A pool cleaner's hollow handle stands on two legs, and we need the piece that closes each leg's open foot and lets it be fixed to the shell; 24,000 a year. Take the centre of the shell's flat seat as datum, with z up the leg. The ASA leg is 55 mm across, and its faced end stands at z 1.5. From there it is bored 50 mm wide and 13 mm deep, with one notch through its wall on the side toward the grip (-x), 12 wide and 2.5 deep, to set its angle; above the bore it is hollow, 49 mm wide. Four 4.2 mm thread-forming screws come up through the seat at (±11, ±11) and reach z 11.5. The two legs share a lift of 260 N, which acts 84.5 mm above the seat and up to 42° off the leg's axis. The handle's air is part of the machine's buoyancy, so no water may get in. Expect chlorine and sun.

The worst screw comes first. Each leg takes half of 260 N: 87 N sideways at 84.5 mm is 7.4 N m, and 97 N pulls straight. Tipping about the foot's edge, the far pair of screws sees about 80 N each, plus 24 N of straight pull, so some 105 N.

The plug is moulded in ASA, so that solvent cement bonds it to the ASA leg. Its 49.8 mm body enters the bore by 12 mm and leaves 0.1 mm a side at the flange for cement. A 1.5 mm flange of the leg's full diameter stops it, and an 11.8 mm key fills the notch.

Four bosses, 9 mm across and 17 mm high, take the screws. Their holes are blind, 14.5 mm deep, so 2.5 mm of plastic stays between the screw hole and the handle's air. The body is cored to a 3 mm floor and a wall of 2.4 to 2.7 mm, which avoids thick sections. The gate is on top of a boss, out of sight inside the handle.

The model, in CadQuery:

```python
"""Elbow plug."""

import math
import cadquery as cq

BOTH = (1, -1)
WALL, DRAFT, RIB_DRAFT, SEAT_DRAFT = 3, 1, 0.6, 0.55
PILOT = 0.8  # of a thread-forming screw's diameter
LEG_D = 55
PLUG_FLANGE = 1.5
NECK_BORE, NECK_L, NECK_KEY_W, NECK_KEY_H = 50, 13, 12, 2.5
FOOT_SCREWS = [(11 * s, 11 * t) for s in BOTH for t in BOTH]


def slope(degrees):
    return math.tan(math.radians(degrees))


def post(d, height, draft=RIB_DRAFT):
    """A round boss, or a core pin, of diameter d at its foot."""
    return cq.Workplane(obj=cq.Solid.makeCone(d / 2, d / 2 - height * slope(draft), height))


def seat(d, depth):
    """A cored hole for a screw or a bush: it has draft, and the diameter d where it grips."""
    return post(d + min(depth, 12) * slope(SEAT_DRAFT), depth, SEAT_DRAFT)


def at(points, body):
    return cq.Workplane("XY").pushPoints(points).eachpoint(lambda loc: body.val().moved(loc))


outside, top = NECK_BORE - 0.2, PLUG_FLANGE + NECK_L - 1

# a flange to stop on, and a key
key = cq.Workplane("XY", origin=(-LEG_D / 2, 0, PLUG_FLANGE)).box(
    LEG_D, NECK_KEY_W - 0.2, NECK_KEY_H, centered=(True, True, False)
)
around_key = cq.Workplane("XY", origin=(0, 0, PLUG_FLANGE)).circle(LEG_D).extrude(NECK_KEY_H).cut(key)
plug = post(LEG_D, PLUG_FLANGE + NECK_KEY_H - 0.2).cut(around_key)

neck = post(outside, top - PLUG_FLANGE, SEAT_DRAFT).faces(">Z").edges().chamfer(0.6)
plug = plug.union(neck.translate((0, 0, PLUG_FLANGE)))
plug = plug.cut(post(outside - 5.4, top, -DRAFT).translate((0, 0, WALL)))

# the holes are blind: the handle stays full of air
plug = plug.union(at(FOOT_SCREWS, post(9, 17)))
plug = plug.cut(at(FOOT_SCREWS, seat(4.2 * PILOT, 14.5)))

result = plug
```
